It closes the back of a robot hand and lets in air, supply and data. From the wrist's axis, x runs to the fingers, y out of the palm, z to the thumb.

- The shell ends at y = -6.5; its sides lie at z = -47 and 47 at x = 52, and at -50 and 48 from x = 80.
- M2.5 posts end at y = -15, at x/z 60/-25, 60/41, 117.8/13, 117.8/-10.
- A beam reaches y = -13 from x = 123 to 160; its foot surfaces beyond x = 115, below z = -33.
- Knuckles at x/z 187/36, 188/13, 183/-10, 174/-33 need 10 mm behind them.
- Fan 25 x 25 x 7, bore 23.4, two M2 screws on a 20 mm square's diagonal: centre x = 67.5, z = -7.5, intake at y = -27.
- Rear entries: a 3 mm lead with an 8.6 x 3.6 plug at y/z -20.5/19; an M8 socket at -22/35.5, collar at x = 46.
- USB-C on the -z side: x = 98, y = -14.6.

50 a year.

The cover carries only a fan and two cable entries, but it has openings on four sides. Sintered PA12 gives all of them in one piece with a 1.8 mm wall.

The back slopes from y = -31 at the wrist to -13 near the knuckles, because the fan and the sockets lie at the rear. A bump of 28 x 28 mm, out to y = -35, stands on the back from x = 54, where the data socket's thread ends. It is solid: it adds about 4 g and no room, and the cover works without it. The socket's nut sits in a hexagonal pocket, so it needs no spanner inside.

The lead's hole is 11 x 6 mm, so that its plug passes, in a 3 mm wall for a split grommet. Five slots, 3.2 mm wide, open about 277 mm² in front of the fan. About 77 of that lies over the hub, so the ring between hub and bore, which has 323, gets about 200, or 62%. The webs between them are 1.4 mm.

Four bosses reach the posts, with 4 mm of nylon under each M2.5 head. The edge stops 0.3 mm short of the palm and is notched round the beam's foot.

The model, in CadQuery:

```python
"""Back cover."""

import math
import cadquery as cq

FINGERS = {"index": (187, 36, 25, 35), "middle": (188, 13, 12, 5), "ring": (183, -10, 9, 7), "little": (174, -33, 1, 21)}
KNUCKLE_Y = 4.5
CLEAR = {1.6: 1.8, 2: 2.4, 2.5: 2.9, 3: 3.4, 4: 4.5, 5: 5.5, 8: 9}
COUNTERBORE = {1.6: 3.3, 2: 4.3, 2.5: 5, 3: 6, 4: 8, 5: 10}
SEAM = 0.6
HAND_GROMMET = (11, 6, 7, 3)  # the hole, which a lead's plug passes, and the slit
GROMMET_WALL = 3
CARRIER_HALF = 10.5
PALM_ROWS = [(52, -31, -47, 47), (80, -29, -50, 48), (120, -23, -50, 48), (160, -16, -50, 48), (178, -13, -50, 48)]
PALM_FACE, PALM_WALL, PALM_FLOOR, PALM_EDGES = 17.5, 1.8, KNUCKLE_Y + CARRIER_HALF + 0.5, (4, 9)
COVER_SEAM_Y = -6.5
KNUCKLE_ROOM = 11
BRIDGE_Y = (-13, KNUCKLE_Y - CARRIER_HALF)
BRIDGE_FOOT = (115, -33)
COVER_SCREWS = [(60, -25), (60, 41), (117.8, 13), (117.8, -10)]  # x, z
MAIN_BOARD_AT = (98, -11.8, -1)
BUS_INLET, DATA_INLET = (-20.5, 19), (-22, 35.5)  # y, z in the back cover's rear
DATA_FACE = 46
DATA_THREAD = 8
FAN_SCREW = (2, 10)
FAN, FAN_AT, FAN_GRIP, GRILLE = (25, 7, 23.4, 20), (67.5, -27, -7.5), 1.6, (5, 3.2, 4.6)  # side, thickness, bore, screws' square; its intake in the back cover; the slots' count, width and pitch
COVER_BUMP, COVER_BUMP_AT = (28, 28, 35), (68, 29)  # a solid bump on the back, ahead of the data socket: long, wide, its top behind the palm's middle; x, z


def block(xs, ys, zs):
    """A box between the given limits."""
    (x0, x1), (y0, y1), (z0, z1) = xs, ys, zs
    return cq.Workplane("XY").box(x1 - x0, y1 - y0, z1 - z0, centered=False).translate((x0, y0, z0))


def outward(y, x=0, z=0):
    """A workplane whose x, y are the hand's x, z; its normal points to the back of the hand."""
    return cq.Workplane("XZ", origin=(x, y, z))


def along(x, at):
    """A workplane whose x, y are y, z; its normal is x."""
    return cq.Workplane("YZ", origin=(x, *at))


FAN_SCREWS = [(side * FAN[3] / 2, side * FAN[3] / 2) for side in (-1, 1)]
COVER_POST_Y = -15
DATA_GRIP = PALM_ROWS[0][0] + PALM_WALL - DATA_FACE - DATA_THREAD / 4


def palm_body(wall=0):
    sections = []
    face = PALM_FLOOR if wall else PALM_FACE
    front, rear = 1 if wall else PALM_EDGES[0], PALM_EDGES[1] - wall
    for k, (x, back, low, high) in enumerate(PALM_ROWS):
        if k in (0, len(PALM_ROWS) - 1):
            x += wall
        back, low, high = back + wall, low + wall, high - wall
        outline = (
            cq.Workplane("YZ", origin=(x, 0, 0))
            .moveTo(back + rear, low)
            .lineTo(face - front, low)
            .tangentArcPoint((front, front))
            .lineTo(face, high - front)
            .tangentArcPoint((-front, front))
            .lineTo(back + rear, high)
            .tangentArcPoint((-rear, -rear))
            .lineTo(back, low + rear)
            .tangentArcPoint((rear, -rear))
            .close()
        )
        sections.append(outline.val())
    return cq.Workplane(obj=cq.Solid.makeLoft(sections))


def palm_shell():
    """Palm, heel and back before they are parted; it ends behind each knuckle."""
    shell = palm_body().cut(palm_body(PALM_WALL))
    for x, z, _, _ in FINGERS.values():
        shell = shell.cut(block((x - KNUCKLE_ROOM, 200), (-40, 40), (-60, z + 11.5 + 10 * (z > 30))))
    return shell


mid_wall = palm_body(PALM_WALL / 2)
part = palm_shell().cut(block((0, 200), (COVER_SEAM_Y - SEAM / 2, 40), (-60, 60)))

long, wide, top = COVER_BUMP
bump = (
    outward(-20, *COVER_BUMP_AT)
    .rect(long, wide)
    .extrude(top - 20)
    .edges("|Y")
    .fillet(5)
    .faces("<Y")
    .edges()
    .fillet(2)
    .cut(mid_wall)
)
part = part.union(bump)

bosses = outward(COVER_POST_Y).pushPoints(COVER_SCREWS).circle(8 / 2).extrude(40 + COVER_POST_Y).intersect(mid_wall)
part = (
    part.union(bosses)
    .cut(outward(0).pushPoints(COVER_SCREWS).circle(CLEAR[2.5] / 2).extrude(40))
    .cut(outward(COVER_POST_Y - 4).pushPoints(COVER_SCREWS).circle((COUNTERBORE[2.5] + 0.2) / 2).extrude(36 + COVER_POST_Y))
    .cut(block((BRIDGE_FOOT[0] - SEAM / 2, 200), (BRIDGE_Y[0] - SEAM / 2, 0), (-60, BRIDGE_FOOT[1])))
)

# A wall of even thickness for a grommet, sunk into the link; a plug passes its hole.
long, wide, _, _ = HAND_GROMMET
rear_x = PALM_ROWS[0][0]
part = (
    part.union(along(rear_x, BUS_INLET).slot2D(long + 7, wide + 7).extrude(GROMMET_WALL))
    .cut(along(rear_x, BUS_INLET).slot2D(long + 4, wide + 4).extrude(-6))
    .cut(along(rear_x + GROMMET_WALL, BUS_INLET).slot2D(long + 4, wide + 4).extrude(4))
    .cut(along(rear_x, BUS_INLET).slot2D(long, wide).extrude(GROMMET_WALL))
)

# The hole for a panel socket, and behind its grip the pocket that holds its nut.
nut_corners = (DATA_THREAD + 3.3) / math.cos(math.pi / 6)
part = (
    part.union(along(DATA_FACE, DATA_INLET).circle((DATA_THREAD + 8) / 2).extrude(rear_x + 1 - DATA_FACE))
    .cut(along(DATA_FACE, DATA_INLET).circle((DATA_THREAD + 0.4) / 2).extrude(DATA_GRIP))
    .cut(along(DATA_FACE + DATA_GRIP, DATA_INLET).polygon(6, nut_corners).extrude(DATA_THREAD / 4))
)

usb = cq.Workplane("XY", origin=(MAIN_BOARD_AT[0], MAIN_BOARD_AT[1] - 2.8, -60)).slot2D(13, 7).extrude(20)  # USB-C
part = part.cut(usb)

fan_x, fan_y, fan_z = FAN_AT
fan_seat = outward(fan_y, fan_x, fan_z).rect(FAN[0], FAN[0]).extrude(10).edges("|Y").fillet(2).intersect(mid_wall)
part = part.union(fan_seat).cut(outward(fan_y, fan_x, fan_z).circle(FAN[2] / 2).extrude(0.5))
count, wide, pitch = GRILLE
for across in (pitch * (k - (count - 1) / 2) for k in range(count)):
    long = round(2 * math.sqrt(FAN[2] ** 2 / 4 - across ** 2)) - 1
    part = part.cut(outward(fan_y, fan_x, fan_z + across).slot2D(long, wide).extrude(10))
part = (
    part.cut(outward(fan_y, fan_x, fan_z).pushPoints(FAN_SCREWS).circle(CLEAR[FAN_SCREW[0]] / 2).extrude(10))
    .cut(outward(fan_y - FAN_GRIP, fan_x, fan_z).pushPoints(FAN_SCREWS).circle(4.7 / 2).extrude(10 - FAN_GRIP))
)

result = part
```
